Two small lamps flank the camera on a survey arm's head, and each needs a body to hold its LED board and carry off up to 1.2 W; that makes four a year. The body stands on a flat rail with one upright M3 thread, which is the datum: the camera's lens plate rises 10 mm to one side of it, and the lamp's front may come 10 mm forward, flush with that plate. The board, 11 x 34 x 1.6 mm, faces forward with its middle 20 mm above the rail, and has two M2 holes 27 mm apart, one above the other.

The heat has to leave through the back of the board, so the body is a solid block of 6061-T6, 18 x 40 x 14 mm, milled all over. At 18 mm wide it stands 1 mm clear of the lens plate.

A groove 12 mm wide and 2 mm deep runs the full height of the front. The board lies flat on its floor with 0.5 mm either side and sits 0.4 mm below the rim. Because the groove is open at both ends, a cutter passes straight through.

One long M3 screw goes down a 3.4 mm hole through the whole block into the rail. Its axis is 4 mm from the back, which leaves 2.3 mm of metal behind the board's M2 threads. Only clamping stops the lamp from turning, so it is squared up by hand as the screw is tightened. The long edges have 1.5 mm chamfers.

The part in FreeCAD (millimetres):

```python
"""Lamp housing.

The origin is the middle of the back face, with y up and z forward; the rail's thread opens at (0, -20, 4).
"""

import math
import FreeCAD as App
import Part
from FreeCAD import Vector

PITCH = {2: 0.4, 2.5: 0.45, 3: 0.5, 4: 0.7, 5: 0.8, 6: 1}
CLEARANCE = {2: 2.4, 2.5: 2.9, 3: 3.4, 4: 4.5, 5: 5.5, 6: 6.6}  # ISO 273 medium
BOARD = 1.6
LAMP_HOUSING = (18, 40, 14)
LAMP_BOARD = (11, 34)


def polar(radius, angle, about=(0, 0)):
    return about[0] + radius * math.cos(math.radians(angle)), about[1] + radius * math.sin(math.radians(angle))


def bolt_circle(diameter, count, start=0, about=(0, 0)):
    return [polar(diameter / 2, start + 360 * k / count, about) for k in range(count)]


LAMP_FLOOR = LAMP_HOUSING[2] - 2
LAMP_BOARD_SCREWS = bolt_circle(27, 2, 90)

width, height, thickness = LAMP_HOUSING
housing = Part.makeBox(width, height, thickness, Vector(-width / 2, -height / 2, 0))
housing = housing.makeChamfer(1.5, [e for e in housing.Edges if abs(e.Length - height) < 1e-6])

# Channel for the lamp board, open at both ends
channel = LAMP_BOARD[0] + 1
cuts = [Part.makeBox(channel, 2 * height, thickness - LAMP_FLOOR, Vector(-channel / 2, -height, LAMP_FLOOR))]

# Clearance hole for the M3 screw along the housing
cuts.append(Part.makeCylinder(CLEARANCE[3] / 2, height, Vector(0, -height / 2, 4), Vector(0, 1, 0)))

# Tapped M2 holes for the 4 mm board screws
depth = math.ceil(4 - BOARD + 3.5 * PITCH[2])
for x, y in LAMP_BOARD_SCREWS:
    cuts.append(Part.makeCylinder(2 / 2, depth, Vector(x, y, LAMP_FLOOR), Vector(0, 0, -1)))

for tool in cuts:
    housing = housing.cut(tool)

result = housing.removeSplitter()
Part.show(result)
```
